- Carries a suction cup below a robot's tool plate, leads the vacuum through and gives way when the cup lands.
- Datum: underside of the guide in the tool plate, cup at rest.
- Guide: hexagonal hole, 5.5 mm across flats, 11 mm long. The load must not twist by more than 1°.
- On top: a hose fitting with M5 female thread, 7.5 deep. It rests on the guide and carries the hanging weight.
- Spring below the guide: 9 mm outside, 7.6 inside, 16 long when fitted.
- Upward travel: 8 mm, then a firm stop.
- Cup: silicone neck, 7.7 mm bore, 9 deep, pushed on by hand.
- Air: -0.6 bar, passage at least 2 mm.
- Load: 0.5 kg hanging; 100 N pushing up at the stop.
- 1,000 a year.

One hollow piece does the guiding, stopping and sealing. Brass C360 cuts cleanly round a long bore and slides well; nickel plating protects it. It is turned from 10 mm hexagon bar, and the bar's own flats remain as the spring's seat and a grip for a spanner.

Inside the guide the shank is a milled hexagon of 5.46 mm. The 0.04 mm of play lets it turn by less than 0.8°. Below it a 7 mm round section, 8 long, centres the spring. Its shoulder starts 8 mm under the guide and is the upper stop.

The cup stretches over an 8 mm nipple, 9 long, and hooks behind a 9.6 mm barb.

The whole stem is 50.5 mm long, which is a lot for a 2 mm drill. So the bore is 3.5 mm for the first 32 mm, and only 18.5 mm is drilled at 2. At the thread's run-out, 3.8 mm across, 0.9 mm of wall remains.

CAD program (CadQuery, mm):

```python
"""Stem. Z = 0 is the spring's lower seat, 16 mm below the underside of the guide; Z points up."""

import math

import cadquery as cq

THIN = 3
GUIDE_HEX = (14, 3)
GUIDE_LENGTH = THIN + 5
STEM_RELIEF = (3.8, 1.4)
STEM_BORE, STEM_HEX, STEM_STROKE, STEM_THREAD = 2, (10, 6), 8, 6.5
STEM_FLATS, STEM_PLAY = 5.5, 0.04  # a hexagon runs in the guide and keeps the work's heading within 0.8 degrees
STEM_STOP_D, STEM_MOUTH = 7, (3.5, 32)  # the bore is stepped
NIPPLE, NIPPLE_BARB = (8, 9), (9.6, 2)  # the barb hooks behind the cup's neck
SPRING_FITTED = 16
STEM_TOP = SPRING_FITTED + GUIDE_HEX[1] + GUIDE_LENGTH


def hexagon(z, flats, high):
    corners = flats / math.cos(math.pi / 6)
    return cq.Workplane("XY", origin=(0, 0, z)).polygon(6, corners).extrude(high)


stop, hook = SPRING_FITTED - STEM_STROKE, -STEM_HEX[1] - NIPPLE[1]

nipple = (
    cq.Workplane("XZ")
    .polyline([
        (0, hook - NIPPLE_BARB[1]),
        (NIPPLE[0] / 2 - 0.5, hook - NIPPLE_BARB[1]),
        (NIPPLE_BARB[0] / 2, hook),
        (NIPPLE[0] / 2, hook),
        (NIPPLE[0] / 2, -STEM_HEX[1]),
        (0, -STEM_HEX[1]),
    ])
    .close()
    .revolve(360, (0, 0), (0, 1))
)

stem = (
    nipple
    .union(hexagon(-STEM_HEX[1], *STEM_HEX))
    .faces(">Z").workplane().circle(STEM_STOP_D / 2).extrude(stop)
    .union(hexagon(stop, STEM_FLATS - STEM_PLAY, STEM_TOP - stop))
    .faces(">Z").workplane().circle(STEM_RELIEF[0] / 2).extrude(STEM_RELIEF[1])
    .faces(">Z").workplane().circle(5 / 2).extrude(STEM_THREAD - STEM_RELIEF[1])  # ends in M5
    .faces(">Z").edges().chamfer(0.5)
    .faces("<Z").workplane().cboreHole(STEM_BORE, *STEM_MOUTH)
)

result = stem
```
